A camping burner is lit by a push-button piezo unit beside its bowl. This part holds the unit where a thumb can reach it. Radii are from the burner's axis; heights are from the plate that the stove stands over.

- Bowl: 0.8 mm stainless, outside radius 49.5 mm. Its wall is straight and free from 42.3 to 62 mm high.
- Igniter: an M9 × 1 metal body on a radial axis 32 mm high. The back of its flange sits at 87 mm radius. A nut, 12 mm across flats and 3 mm thick, clamps it from the inner side. The body runs inward, and its lead goes on under the bowl.
- The spark's current returns from the bowl to the igniter's case, so this part must conduct.
- Thumb force: 30 N, inward along the axis.
- Heat from the bowl, rain, fat.
- One per stove, so 3,000 a year.

The igniter sits lower than the straight part of the bowl's wall, so the bracket steps: up the wall, straight out, then down. It is a strip of 1.5 mm stainless 304, 15 mm wide, bent twice.

The tab on the wall runs up to 57 mm and is spot-welded on its middle line, where flat strip touches round wall. Weld and bare steel also carry the spark's return current.

The outer leg's face stands at 87 mm radius with a 9.2 mm hole at 32 mm height. The width covers the nut's 13.9 mm corners. The hole's axis is 8.75 mm below the end of the upper bend, so the nut clears it.

Thumb force acts 11 mm below the shelf: 30 × 11 / (15 × 1.5² / 6) ≈ 59 MPa, well under yield.

At 3,000 a year it is laser-cut and bent on the brake. Inside radii are one thickness, and the end corners are rounded to 4 mm.

The part in OpenSCAD (millimetres):

```openscad
// Igniter bracket. x runs outward from the bowl's wall, so x = 0 is at 49.5 mm radius; z is the height above the plate.

$fn = 96;

BOWL_D = 99;
IGNITER_Z = 32;
IGNITER_R = 87;
IGNITER_D = 9;
BRACKET_T = 1.5;
BRACKET_W = 15;
BRACKET_Z = 43;
BRACKET_UP = 14;
BRACKET_END = 24;
BRACKET_CORNER = 4;

BRACKET_X = IGNITER_R - BOWL_D / 2 - BRACKET_T / 2;

eps = 0.01;

// faces of the strip, half a thickness either side of its middle plane
top = BRACKET_Z + BRACKET_UP;
low = BRACKET_Z - BRACKET_T / 2;
high = BRACKET_Z + BRACKET_T / 2;
inner = BRACKET_X - BRACKET_T / 2;
outer = BRACKET_X + BRACKET_T / 2;

// quarter-circle steps
steps = $fn / 4;

function arc(centre, r, from, to) = [
    for (i = [0 : steps])
        let (a = from + (to - from) * i / steps)
        centre + r * [cos(a), sin(a)]
];

// bends with an inside radius of one thickness
module strip_profile() {
    wall_bend = [2 * BRACKET_T, high + BRACKET_T];
    end_bend = [inner - BRACKET_T, low - BRACKET_T];

    polygon(concat(
        [[0, top]],
        arc(wall_bend, 2 * BRACKET_T, 180, 270),
        arc(end_bend, BRACKET_T, 90, 0),
        [[inner, BRACKET_END], [outer, BRACKET_END]],
        arc(end_bend, 2 * BRACKET_T, 0, 90),
        arc(wall_bend, BRACKET_T, 270, 180),
        [[BRACKET_T, top]]
    ));
}

// rounded corners at both ends
module outline() {
    offset(r = BRACKET_CORNER)
        offset(delta = -BRACKET_CORNER)
            translate([-BRACKET_W / 2, BRACKET_END])
                square([BRACKET_W, top - BRACKET_END]);
}

module bracket() {
    difference() {
        intersection() {
            rotate([90, 0, 0])
                linear_extrude(BRACKET_W, center = true)
                    strip_profile();

            translate([-eps, 0, 0])
                rotate([90, 0, 90])
                    linear_extrude(outer + 2 * eps)
                        outline();
        }

        // igniter hole
        translate([BRACKET_X, 0, IGNITER_Z])
            rotate([0, 90, 0])
                cylinder(r = IGNITER_D / 2 + 0.1, h = 2 * BRACKET_T, center = true);
    }
}

bracket();
```
